Fitters reach the cable clamps and earth stud of a charging post through an opening in its back. We need the cover for it.

Take the opening's centre as datum. The opening is 70 mm wide and 190 mm high, in a flat that is 108 mm wide between the post's rounded corners. Six M5 rivet nuts are set at x = ±44 mm, y = −85, 0 and +85 mm. They can sit a few tenths of a millimetre out of place. Their heads, 10 mm across, stand 1 mm proud and are the cover's seat. A foam seal 1.5 mm thick lies round the opening and the nuts.

The cover must keep out rain and dust to IP54, take knocks in a car park, and survive being removed and refitted, from −35 to +55 °C. It should match the post's dark colour. 20,000 are needed each year. The deburring trough takes pieces up to 300 mm long.

Since the seat is flat, so is the cover: a sheet blank of 106 × 224 × 2 mm with 8 mm corners.

Its width stays within the post's 108 mm flat, so no edge stands off over the rounded corners. It overlaps the opening by 18 mm at the sides and 17 mm at the ends, which covers the nuts and leaves a band of foam all round. The screws pull it down onto the nut heads. The foam is then squeezed from 1.5 to 1 mm, however hard the fitter tightens.

The six holes are 6.2 mm. That is 1.2 mm over the M5 screws, to allow for the powder in the holes and for nuts that sit slightly off.

Galvanised DX51D is used under the powder, because refitting will scratch the coat round the screws and the zinc goes on protecting the steel there.

At this volume it is pierced and blanked in one stroke, then tumbled, as 224 mm fits the trough, and coated.

The part in OpenSCAD (millimetres):

```openscad
// Hatch.

$fn = 96;

M5_CLEAR = 5.5;
HATCH = [106, 224];
HATCH_T = 2;
HATCH_SCREWS = [for (k = [-1, 0, 1], s = [-1, 1]) [s * 44, k * 85]];
HATCH_R = 8;
eps = 0.01;

module rounded(size, radius) {
    offset(r = radius)
        square([size[0] - 2 * radius, size[1] - 2 * radius], center = true);
}

// Round holes, d across, from z0 to z1.
module hole(d, z0, z1, at = [[0, 0]]) {
    for (p = at)
        translate([p[0], p[1], z0 - eps])
            cylinder(d = d, h = z1 - z0 + 2 * eps);
}

difference() {
    linear_extrude(HATCH_T)
        rounded(HATCH, HATCH_R);
    hole(M5_CLEAR + 0.7, 0, HATCH_T, HATCH_SCREWS);  // room for the coat and the rivet nuts' float
}
```
